- Bottom of a stirred tank for resin or hardener; it must lead thick liquid to a central drain.
- Datum: the lower end of the tank's cylindrical shell, z = 0, on its axis.
- Shell: bore 200 mm, wall 2 mm, stainless steel; the joint must be tight and smooth inside.
- Drain fitting: pilot 19.8 mm in diameter, shoulder 28 mm, joined from below on a flat face.
- A stirrer paddle turns 5 mm above z = 0.
- Pressure: full vacuum while degassing, and up to 0.5 bar inside; contents about 9 litres, warmed.
- The drain fitting has to start no lower than z = -45, to leave room for its valve and hose.
- Two tanks in each of 120 machines: 240 a year.

A flat bottom would hold back a layer of thick liquid that ages and taints the next fill. A cone drains it. From the 200 mm bore to a flat of 52 mm it drops 35 mm, a slope of 25°. The drain fitting's shoulder seats under the 2 mm sheet, at z = -37, which leaves 8 mm of the depth allowed.

It is spun from a round blank of 2 mm stainless 304. Spinning needs only a simple former, which suits 240 a year, where a pair of press tools would not pay. The inner edge meets the shell's bore without a step, and equal thickness makes the TIG seam easy to control.

The 52 mm flat lets the 28 mm shoulder sit square and leaves 12 mm all round for its weld. A 20 mm hole takes the pilot with 0.2 mm of play. Under full vacuum the membrane stress near the rim is about 0.1 × 100 / (2 × cos 65°) = 12 MPa. Bending at the seam raises it several times, still well below the steel's yield of about 200 MPa, so 2 mm is chosen for welding and spinning rather than for strength.

CAD program (CadQuery, mm):

```python
"""Tank cone. Here z = 0 is the inner face of its flat, 35 mm below the lower end of the shell."""

import math
import cadquery as cq

SHEET = 2
TANK_D = 204
CONE_H = 35
CONE_FLAT = 52
OUTLET_PILOT = 20


rim, flat = TANK_D / 2 - SHEET, CONE_FLAT / 2
slope = math.atan2(CONE_H, rim - flat)

# A half section of (radius, z), revolved about z.
result = (
    cq.Workplane("XZ")
    .polyline([
        (OUTLET_PILOT / 2, 0),
        (flat, 0),
        (rim, CONE_H),
        (rim + SHEET * math.sin(slope), CONE_H - SHEET * math.cos(slope)),
        (flat + SHEET * math.tan(slope / 2), -SHEET),
        (OUTLET_PILOT / 2, -SHEET),
    ])
    .close()
    .revolve(360, (0, 0, 0), (0, 1, 0))
)
```
